In the robot's base, the cable harness is made up on the removable connector plate and slides in and out with it. The harness therefore needs a hold that belongs to the plate and reaches into the base.

Datum: the plate's inner face, midway between two 5.5 mm holes that stand 13 mm apart, one above the other. The plate is 5 mm thick. A 25 mm P-clip with an M5 screw has to sit 131 mm in from the plate and 7 mm above the datum, on an upright face 5 mm to the left. Its bundle runs square to the plate, 17 mm below the clip's screw.

Near the plate, a socket begins 11 mm to the left and a circuit board 16 mm to the right. Other cables pass 20 mm below. Allow for a fitter's tug of 50 N at the clip. It is dry in there. Quantity: 400 a year.

A straight arm from plate to clip is all that's needed, so I saw it from 25 x 10 mm flat bar, 140 mm long. A bent sheet bracket would need a flange at the plate, where the socket and the board leave little room.

The bar is centred on the datum. Its left face is then the clip's seat, 5 mm out, and its 25 mm height backs the clip. It stays clear of the socket by 6 mm and of the cables below.

A tug of 50 N at 131 mm gives 6.5 N m at the plate. Across the 10 mm thickness that is 16 MPa, little for 6061-T6. Two M5 threads in the end, 13 deep, take M5 x 16 screws through the plate with 11 mm of grip; two of them also stop the bar from turning. The clip's M5 thread goes right through the bar, so it can't be tapped too shallow. In a dry place bare aluminium needs no coating.

The model, in CadQuery:

```python
"""Clip bar."""

import cadquery as cq

TAIL_X = -290
GASKET_SET = 0.8
PLATE_X = TAIL_X - GASKET_SET  # the connector plate's inner face
BASE_CLIP = (-160, -53, 83)
CLIP_BAR_L, CLIP_BAR_T, CLIP_BAR_H, CLIP_BAR_Z, CLIP_BAR_PITCH = 140, 10, 25, 76, 13  # carries the base's clip on the connector plate

SCREW_D, SCREW_DEPTH = 5, 13
PITCH = 0.8
RUNOUT = 2.5  # pitches drilled past a thread
TAP_DRILL = round(SCREW_D - PITCH, 1)

CLIP_BAR_SCREWS = [(0, way * CLIP_BAR_PITCH / 2) for way in (-1, 1)]

bar = cq.Workplane("XY").box(CLIP_BAR_L, CLIP_BAR_T, CLIP_BAR_H, centered=(False, True, True))

# plate screws
bar = (
    bar.copyWorkplane(cq.Workplane("YZ"))
    .pushPoints(CLIP_BAR_SCREWS)
    .circle(TAP_DRILL / 2)
    .cutBlind(SCREW_DEPTH + RUNOUT * PITCH)
    .copyWorkplane(cq.Workplane("YZ"))
    .pushPoints(CLIP_BAR_SCREWS)
    .circle(SCREW_D / 2)
    .cutBlind(SCREW_DEPTH)
)

# clip screw
bar = (
    bar.copyWorkplane(cq.Workplane("XZ", origin=(0, -CLIP_BAR_T / 2, 0)))
    .pushPoints([(BASE_CLIP[0] - PLATE_X, BASE_CLIP[2] - CLIP_BAR_Z)])
    .circle(SCREW_D / 2)
    .cutBlind(-(CLIP_BAR_T + 2))
)

result = bar
```
